Fingers and paint must stay out of a column's turning gears. Design the rear half of the guard, which hangs under the deck and turns with it. A separate front half meets yours at y = 3.

Datum: the column's axis at the deck's underside; y points back, depths go down.
- Fixed gear: tip radius 115, 11 to 26 deep, with a skirt of radius 105 down to 30.
- Bearing ring below the gear: radius 100.
- Pinion at y = 135: tip radius 25, 9 to 27 deep. Above it a round housing, 56 in diameter, reaches 8 deep.
- M4 threads in the deck at (±39, 135).
- On the right, up to y = 7, a stop begins at radius 123 and passes under you at 59 deep.

It goes on after the gears, from behind. 120 a year.

The guard must reach round the gear's rim and under it, and open into a bay for the pinion. Folded sheet would need several joined pieces, and 120 a year doesn't pay for a mould. So it is printed in PA12 powder, which needs no supports in the hollow.

The channel has 2.5 mm walls and is 35 deep. Its inside radius of 118 leaves 3 mm to the teeth; its outside of 120.5 leaves 2.5 to the stop. The floor ends at radius 102.5, 2.5 clear of the bearing ring, and lies 2.5 under the gear's skirt.

The bay has an inside radius of 28.5: 3.5 round the pinion and 0.5 round the housing above. It is open at the top and toward the gear, so the guard slides on from behind with the pinion in place.

Two ears, 4 thick, take the M4 screws. At the split I leave 0.2 mm for the front half.

CAD program (CadQuery, mm):

```python
"""Pinion guard."""

import math
import cadquery as cq

CLEAR = {3: 3.4, 4: 4.5, 5: 5.5, 6: 6.6, 8: 9}
MODULE = 2.5
GEAR_TEETH = 90
PINION_TEETH = 18
PINION_Y = MODULE * (GEAR_TEETH + PINION_TEETH) / 2
HUB_R = (62, 81)
SPIGOT_D = 56
GUARD_R, GUARD_WALL, GUARD_H, GUARD_EAR, GUARD_SPLIT = 120.5, 2.5, 35, 4, 3
REAR_EARS = [(-39, PINION_Y), (39, PINION_Y)]

GEAR_TIP = MODULE * (GEAR_TEETH + 2) / 2
GUARD_SECTION = [(102.5, -GUARD_H), (GUARD_R, -GUARD_H), (GUARD_R, 0), (99, 0), (99, -GUARD_WALL), (GUARD_R - GUARD_WALL, -GUARD_WALL), (GUARD_R - GUARD_WALL, GUARD_WALL - GUARD_H),
                 (102.5, GUARD_WALL - GUARD_H)]


def polar(r, angle):
    return (r * math.cos(math.radians(angle)), r * math.sin(math.radians(angle)))


def block(x0, x1, y0, y1, z0, z1):
    return (
        cq.Workplane("XY")
        .box(abs(x1 - x0), abs(y1 - y0), abs(z1 - z0))
        .translate(((x0 + x1) / 2, (y0 + y1) / 2, (z0 + z1) / 2))
    )


def guard_half(side, ears):
    """Half of the channel that turns with the column and shuts the gear's teeth in all round."""
    half = (
        cq.Workplane("XZ")
        .polyline(GUARD_SECTION)
        .close()
        .revolve(360, (0, 0, 0), (0, 1, 0))
        .cut(block(-GUARD_R, GUARD_R, GUARD_SPLIT + side * 0.2, -side * GUARD_R, -GUARD_H, 0))
    )
    for x, y in ears:
        angle = math.degrees(math.atan2(y, x))
        root = polar(GUARD_R - 5, angle)
        length = math.hypot(x - root[0], y - root[1])
        lug = (
            cq.Workplane("XY")
            .center((x + root[0]) / 2, (y + root[1]) / 2)
            .slot2D(length + 16, 16, angle)
            .extrude(-GUARD_EAR)
        )
        half = half.union(lug)
    holes = cq.Workplane("XY").pushPoints(ears).circle(CLEAR[4] / 2).extrude(-GUARD_EAR)
    return half.cut(holes)


def pinion_housing(r, start, depth):
    return (
        cq.Workplane("XY")
        .center(0, PINION_Y)
        .circle(r)
        .extrude(-depth)
        .union(block(-r, r, start, PINION_Y, -depth, 0))
    )


def make_pinion_guard():
    inner = SPIGOT_D / 2 + 0.5
    return (
        guard_half(1, REAR_EARS)
        .union(pinion_housing(inner + GUARD_WALL, GEAR_TIP, GUARD_H))
        .cut(pinion_housing(inner, HUB_R[1], GUARD_H - GUARD_WALL))
    )


result = make_pinion_guard()
```
